- Two-armed lever that a hobby user fits on a servo shaft to move one or two push rods.
- Datum: the servo's top face, with the shaft standing 4.6 mm out of it.
- Shaft: 25-tooth spline, 5.9 mm over the tips, 5.25 mm at the roots, 90° vees, tip lands 0.12 mm.
- Screw into the shaft's end: M3 × 6, head 5.6 mm across and 1.4 mm high; thread 6 mm deep.
- Rods: hooked into 1.5 mm holes. Lever lengths from 14 mm or less to 22 mm or more on each arm, in small steps.
- Rod ends hang up to 5 mm below the arm and must clear the top face.
- Load: 1.28 N m stalled, on either arm. No play on the shaft.
- Shipped loose in a bag; 50,000 a year.

Glass-filled nylon is stiff enough, and one shot forms the spline socket, arms and screw well.

Five holes a side run from 12.2 to 24.6 mm at 3.1 mm pitch. At the outermost hole stall means 52 N. Beside the hub the arm is 11 mm wide and 2.1 mm thick, so bending is about 52 × 18 / 42 = 22 MPa.

The socket copies the spline's outline with no draft and no clearance, for a push fit without play. It is 3.8 mm deep, so the hub stops 0.8 mm above the servo. A 4.8 mm hub lifts the arm's underside to 5.6 mm, clear of hanging rod ends.

The screw head sinks into a 6.6 mm well. Under it lie 1.3 mm of plastic, which leaves 4.7 mm of screw in the shaft.

A raised ring and three ribs stiffen the middle. The mould parts under the arm.

The model, in build123d:

```python
"""Double horn, standing on its hub. The origin is the middle of the hub's lower end, 0.8 mm above the servo's top face."""

from math import acos, cos, pi, radians, sin, tan
from build123d import *

draft = 0.5
lead_in, fine_lead_in = 0.3, 0.15  # chamfers at the mouths of the screw well and, the fine one, of the screw hole
broken = 0.1
spline_count, spline_d, spline_root_d, spline_land = 25, 5.9, 5.25, 0.12  # 25T standard servo spline, with vees of 90 deg
horn_hub_d, horn_hub_h, horn_arm_t, horn_boss_d = 9.2, 4.8, 2.1, 13.2
horn_ring_d, horn_ring_h = 12.4, 0.8
horn_socket_l, horn_socket_lead = 3.8, 0.5
horn_well_d, horn_well_l, horn_well_chamfer, horn_bore_d = 6.6, 2.6, 0.7, 3.4
horn_tip_d, horn_hole_d, horn_pitch = 9.1, 1.5, 3.1
double_reach, double_root_w, double_first, double_holes = 23.8, 11.8, 12.2, 5
horn_rib_t, horn_rib_y, horn_rib_slope, horn_rib_r = 1.3, 4.45, 3.0, 0.35
double_rib_l = 9.3
UP = (Align.CENTER, Align.CENTER, Align.MIN)


def upward(z):
    return Plane.XY.offset(z)


def round_feature(spots, d, wide_z, narrow_z, mode=Mode.ADD, angle=draft):
    """Round bosses or cored holes, d across at narrow_z and opening towards wide_z by the draft angle."""
    length = abs(narrow_z - wide_z)
    for x, y in spots:
        with Locations(Location((x, y, wide_z), (0 if narrow_z > wide_z else 180, 0, 0))):
            if angle:
                Cone(d / 2 + length * tan(radians(angle)), d / 2, length, align=UP, mode=mode)
            else:
                Cylinder(d / 2, length, align=UP, mode=mode)


def seat(x, d, mouth_z, floor_z, lead=lead_in):
    """A short cylindrical seat on the centre line, with a lead-in at its mouth."""
    round_feature([(x, 0)], d, mouth_z, floor_z, Mode.SUBTRACT, angle=0)
    round_feature([(x, 0)], d, mouth_z, mouth_z + (lead if floor_z > mouth_z else -lead), Mode.SUBTRACT, angle=35)


def edges_at(builder, z):
    return builder.edges().filter_by(lambda e: all(abs(e.position_at(t).Z - z) < 1e-4 for t in (0, 0.4, 1)))


def polar(r, angle):
    return r * cos(angle), r * sin(angle)


def serration():
    """The corners of the 25T spline, with straight flanks; one tooth points along +X."""
    pitch, tip, corners = 2 * pi / spline_count, spline_d / 2, []
    for k in range(spline_count):
        corners += [polar(tip, k * pitch - spline_land / 2 / tip), polar(tip, k * pitch + spline_land / 2 / tip), polar(spline_root_d / 2, (k + 0.5) * pitch)]
    return corners


def arm_outline(root_d, reach, sides):
    """A round boss, and arms that taper from root_d to a round tip."""
    lean = acos((root_d - horn_tip_d) / 2 / reach)
    with BuildSketch() as outline:
        Circle(horn_boss_d / 2)
        for side in sides:
            (x0, y0), (x1, y1) = polar(root_d / 2, lean), polar(horn_tip_d / 2, lean)
            Polygon(*[(side * x0, -y0), (side * (reach + x1), -y1), (side * (reach + x1), y1), (side * x0, y0)][::side], align=None)
            with Locations((side * reach, 0)):
                Circle(horn_tip_d / 2)
    return outline.sketch


outline = arm_outline(double_root_w, double_reach, (-1, 1))
first_hole = double_first
holes = double_holes
rib_l = double_rib_l
sides = (-1, 1)

arm_top = horn_hub_h + horn_arm_t
top = arm_top + horn_ring_h
with BuildPart() as part:
    extrude(outline.moved(Pos(0, 0, horn_hub_h)), horn_arm_t, dir=(0, 0, 1), taper=1)
    round_feature([(0, 0)], horn_hub_d, horn_hub_h, 0)
    with BuildPart() as ring:
        round_feature([(0, 0)], horn_ring_d, arm_top, top, angle=5)
        fillet(edges_at(ring, top), 0.5)
    # Three ribs with rounded backs, which run out into the arm
    with BuildPart() as ribs:
        knee, nose, foot = rib_l - horn_rib_slope, rib_l + horn_rib_slope, arm_top - horn_ring_h
        for y in (-horn_rib_y, 0, horn_rib_y):
            with BuildSketch(Plane.XZ.offset(y)) as side_view:
                tail = [(-knee, top), (-nose, foot)] if -1 in sides else [(0, top), (0, foot)]
                Polygon((nose, foot), (knee, top), *tail, align=None)
                fillet(side_view.vertices().group_by(Axis.Y)[-1].filter_by(lambda v: abs(v.X) > 1), 2 * horn_rib_slope)
            extrude(amount=horn_rib_t / 2, both=True)
        fillet(ribs.edges().filter_by(lambda e: e.bounding_box().size.Y < 0.01 < e.bounding_box().size.X and e.center().Z > foot + 0.01), horn_rib_r)
        split(bisect_by=upward(arm_top))
    round_feature([(side * (first_hole + k * horn_pitch), 0) for side in sides for k in range(holes)], horn_hole_d, arm_top, horn_hub_h, Mode.SUBTRACT, angle=0)
    seat(0, horn_well_d, top, top - horn_well_l)
    round_feature([(0, 0)], horn_well_d, top, top - horn_well_chamfer, Mode.SUBTRACT, angle=45)
    seat(0, horn_bore_d, top - horn_well_l, horn_socket_l, fine_lead_in)
    # The socket has the spline's own outline and no draft: a push fit without play
    with BuildSketch():
        Polygon(*serration(), align=None)
    extrude(amount=horn_socket_l, mode=Mode.SUBTRACT)
    round_feature([(0, 0)], spline_root_d - broken, 0, horn_socket_lead, Mode.SUBTRACT, angle=45)

result = part.part
```
